A camera pod sits on the end of a robot's stalk and is tilted by hand; its 4.96 mm pin passes through two plates 4.62 mm apart, and something between them must turn with the pin, take the friction of two 9 mm wave washers, 0.6 mm thick when fitted, and stop the tilt. The pin has a dimple for locking, drilled 2 mm wide with a 118° point, midway between the plates and 110° below the line of sight. The plates carry a 1.5 mm dowel 5.6 mm from the axis, which has to be stopped at 60 and 150° above the line of sight, and the washers hold about 0.02 N m. Indoor use; 120 a year.

The piece is a disc, milled from aluminium 6061 plate. Its thickness follows from the gap: 4.62 - 2 x 0.6 = 3.42 mm.

An M2 set screw enters from the rim and seats in the pin's dimple. At 0.02 N m the pin's surface sees 0.02 / 0.0025 = 8 N. A hand that pushes on at a stop asks far more: 20 N at the rim of the 30 mm pod make 0.3 N m, and 0.3 / 0.0025 = 120 N. The dimple's flank slopes by 31°, so this pushes the screw outward with 120 / tan 31° = 200 N. Its 4.7 mm of thread in the aluminium bear over 1000 N, so the screw's end holds without a key. The disc is 16 mm across, so a 5 mm long screw has thread over most of its length and still ends under the rim. The screw's hole leaves 0.7 mm of metal on either side, enough for that push.

The dowel runs in a curved slot 1.7 mm wide. It lies on the upper side and the screw on the lower one, so neither cuts into the other. The rim's edges are rounded by 1.5 mm, and the disc is polished, as it shows between the plates.

CAD program (CadQuery, mm):

```python
"""Pod hub."""

import math
import cadquery as cq

LINK_T = 3.42
LINK_EDGE = 1.5
BOSS_R = 8
PIN_D = 5
STOP_R = 5.6
STOP_ANGLE = 105
STOP_D = 1.5
STOP_SLOT = 1.7
POD_RANGE = (-75, 15)
POD_LEAD_ANGLE = 110  # of the set screw, below the line of sight (x)
LEAD_IN = 0.3  # chamfer at the mouth of a seat


def polar(radius, angle, about=(0, 0)):
    return about[0] + radius * math.cos(math.radians(angle)), about[1] + radius * math.sin(math.radians(angle))


def arc_slot(radius, start, end, width):
    """A curved slot with round ends, about the origin."""
    r = width / 2
    return (
        cq.Workplane("XY", origin=(0, 0, -LINK_T))
        .moveTo(*polar(radius + r, start))
        .threePointArc(polar(radius + r, (start + end) / 2), polar(radius + r, end))
        .threePointArc(polar(r, end + 90, polar(radius, end)), polar(radius - r, end))
        .threePointArc(polar(radius - r, (start + end) / 2), polar(radius - r, start))
        .threePointArc(polar(r, start - 90, polar(radius, start)), polar(radius + r, start))
        .close()
        .extrude(2 * LINK_T)
    )


def end_stop(travel):
    """The slot that the stop dowel runs in."""
    ends = sorted(180 - STOP_ANGLE - t for t in travel)
    play = math.degrees((STOP_SLOT - STOP_D) / 2 / STOP_R)
    return arc_slot(STOP_R, ends[0] + play, ends[1] - play, STOP_SLOT)


# tapped M2 for the set screw
set_screw = (
    cq.Workplane(cq.Plane(origin=(0, 0, 0), xDir=(0, 0, 1), normal=(*polar(1, -POD_LEAD_ANGLE), 0)))
    .circle(2 / 2)
    .extrude(BOSS_R + 1)
)

hub = (
    cq.Workplane("XY")
    .cylinder(LINK_T, BOSS_R)
    .faces(">Z")
    .workplane()
    .hole(PIN_D)
    .edges(cq.selectors.RadiusNthSelector(0))
    .chamfer(LEAD_IN)
    .edges(cq.selectors.RadiusNthSelector(-1))
    .fillet(LINK_EDGE)
    .cut(end_stop(POD_RANGE))
    .cut(set_screw)
)

result = hub
```
